To nod a robot's head, a 17-tooth pinion of module 1.25, 10 mm wide, walks round a fixed shaft at 48.125 mm centres, and the wheel it walks on is the part wanted, 100 a year. The shaft is 25 mm in diameter and carries a 12 mm wide tolerance ring in a groove; this ring must be the only thing that grips, so that the wheel slips at 18 N m when somebody shoves the head. Along the shaft there are 21 mm between a motor plate and a stop, with the pinion starting 0.5 mm and the ring 3 mm from the plate, and 41 mm of free radius; the space is sealed and dry.

The centres fix the tooth count: 2 × 48.125 / 1.25 - 17 = 60. At slip, the teeth carry 18 / 0.0375 = 480 N. With a 9 mm face that is about 100 MPa at the root, which C45 bears without hardening. The face is 1 mm narrower than the pinion, so small errors along the shaft don't shorten the contact.

The ring is wider than the toothed face. A 38 mm hub, 10 mm long, brings the bore to 19 mm, covers the ring and leaves plain bore at both ends to centre the wheel. That bore is 25.05 mm, free on the shaft, so the ring alone sets the slip torque. Lead-ins of 0.5 mm help it over the ring.

Eight 12 mm holes between hub and rim save about 64 g. The blank is turned, drilled and hobbed, then oiled.

CAD program (FreeCAD, mm):

```python
"""Pitch gear. z = 0 is its toothed end, 1 mm from the motor plate; the hub points to the stop."""

import math
import FreeCAD as App
import Part
from FreeCAD import Vector


def sin(angle):
    return math.sin(math.radians(angle))


def cos(angle):
    return math.cos(math.radians(angle))


def polar(radius, *angles):
    return [Vector(radius * cos(a), radius * sin(a), 0) for a in angles]


LEAD_IN = 0.5
CROSS_D = 25
GEAR_MODULE = 1.25
GEAR_TEETH = 60
GEAR_PLAY = 0.08
GEAR_W = 9
GEAR_HUB = (38, 10)
GEAR_BORE = CROSS_D + 0.05  # it runs free on the shaft, so that the ring alone grips
GEAR_RELIEF_D, GEAR_RELIEFS = 12, polar(26.5, *range(0, 360, 45))  # lightening holes
Z = Vector(0, 0, 1)


def countersink(point, direction, d):
    """A 45 degree cone that narrows from the point along the direction."""
    return Part.makeCone(d / 2, d / 8, d * 3 / 8, point, direction)


def gear_outline(module, teeth, play):
    """Involute teeth of 20 degrees, one of them on +x."""
    pitch, pressure = module * teeth / 2, math.radians(20)
    base, tip, root = pitch * math.cos(pressure), pitch + module, pitch - 1.25 * module

    def flank(r):
        roll = math.acos(base / r)
        return 90 / teeth + math.degrees(math.tan(pressure) - pressure - math.tan(roll) + roll - play / pitch / 2)

    edges = []
    for k in range(teeth):
        mid = 360 / teeth * k
        up, down = [[polar(r, mid + way * flank(r))[0] for r in (root, pitch, tip)] for way in (-1, 1)]
        gap = polar(root, mid + flank(root), mid + 180 / teeth, mid + 360 / teeth - flank(root))
        arcs = [up, (up[2], polar(tip, mid)[0], down[2]), down[::-1], gap]
        edges += [Part.Arc(*points).toShape() for points in arcs]
    return Part.Face(Part.Wire(edges))


def spur_gear(teeth, width, hub, bore):
    height = width + hub[1]
    gear = gear_outline(GEAR_MODULE, teeth, GEAR_PLAY).extrude(Z * width)
    gear = gear.fuse(Part.makeCylinder(hub[0] / 2, hub[1], Z * width)).removeSplitter()
    gear = gear.cut(Part.makeCylinder(bore / 2, height))
    gear = gear.cut(countersink(Z * height, Z * -1, bore + 2 * LEAD_IN))
    return gear.cut(countersink(Vector(0, 0, 0), Z, bore + 2 * LEAD_IN))


def make_pitch_gear():  # it slips on its tolerance ring before a shove on the head can strip the motor
    gear = spur_gear(GEAR_TEETH, GEAR_W, GEAR_HUB, GEAR_BORE)
    return gear.cut([Part.makeCylinder(GEAR_RELIEF_D / 2, GEAR_W, point) for point in GEAR_RELIEFS])


result = make_pitch_gear()
Part.show(result)
```
